Two spring bores open side by side in the end of our pump regulator. Please design the cover that holds their springs in and lets a mechanic set each one from outside and lock it.

Take the flow spring's axis on the body's end face as origin, seen from outside, x to the right and z up. The power spring's axis is at x -36, z 0. Both bores are 24 mm. In each, a sealed disc carries the spring, and its back lies 1 mm inside the face. The body has M6 threads, 14 mm deep, at (24, -5), (24, 26), (-16, 18) and (-36, 26). The casing deck lies at z -16.

As set, the flow spring pushes with up to 250 N (24 N/mm × 10.5 mm). The power springs push with up to 865 N, the thrust of their piston (18.4 mm² × 34.3 MPa + 60 mm² × 3.9 MPa).

It works outdoors on an excavator. Quantity: 2,400 a year.

Since the discs seal their own bores, this cover only has to take force. A flat plate does that, with no seal and no machined recess for the springs.

An M8 thread on each spring axis takes a set screw that pushes the disc, and a locknut outside holds the setting. In steel C45 the 8 mm thickness gives six turns of thread.

The power spring decides the bending, because it pushes outside the area enclosed by the screws. Its 865 N act 23 mm from the line through the two outermost screws, which makes 20 N m. The flow spring adds 250 N × 6.6 mm = 1.65 N m. The line also cuts the counterbore at (-16, 18), so across it about 46 mm of full thickness is left between the counterbores: 21,650 / (46 × 8² / 6) = 44 MPa, which is low for this steel.

Counterbores 5 mm deep leave 3 mm under the M6 heads. The plate measures 86 x 51 mm, covers both bores and ends 1 mm above the deck. It is milled from a block and painted.

CAD program (FreeCAD, mm):

```python
"""Spring cover.

Seen from outside, x runs to the right and y up; z points outward from the body's end face.
The flow spring's axis is at x -6, y 166. The constants count x to the left, and their Z is the height y.
"""

import FreeCAD as App
import Part
from FreeCAD import Vector

Z = Vector(0, 0, 1)
M8 = 8
DECK_Z = 150
REG_X = (-28, 51)
FLOW_X = 6
POWER_X = 42
ROD_Z = 166
SPRING_BORE = 24
END_COVER_T, END_SCREWS = 8, [(-18, 161), (-18, 192), (22, 184), (42, 192)]


def hole(at, along, d, depth):
    """A round hole from its mouth."""
    return Part.makeCylinder(d / 2, depth + 3, at - along * 3, along)


END_COVER_HOLES = []
for x, z in END_SCREWS:
    at = Vector(-x, z, END_COVER_T)
    END_COVER_HOLES += [hole(at, -Z, 6.6, END_COVER_T + 1), hole(at, -Z, 11, 5)]
for x in (FLOW_X, POWER_X):
    END_COVER_HOLES.append(hole(Vector(-x, ROD_Z, END_COVER_T), -Z, M8, END_COVER_T + 3))


def spring_cover_outline():
    low, high, wide = DECK_Z + 1, 202, POWER_X + SPRING_BORE / 2 + 4
    points = [(-REG_X[0], low), (-REG_X[0], high), (-REG_X[1], high), (-wide, ROD_Z + 10), (-wide, low)]
    return Part.Face(Part.makePolygon([Vector(x, y, 0) for x, y in points + points[:1]]))


cover = spring_cover_outline().extrude(Z * END_COVER_T)
corners = [e for e in cover.Edges if abs(e.CenterOfMass.z - END_COVER_T / 2) < 1e-6]
cover = cover.makeFillet(6, corners)
cover = cover.cut(END_COVER_HOLES).removeSplitter()

result = cover
Part.show(result)
```
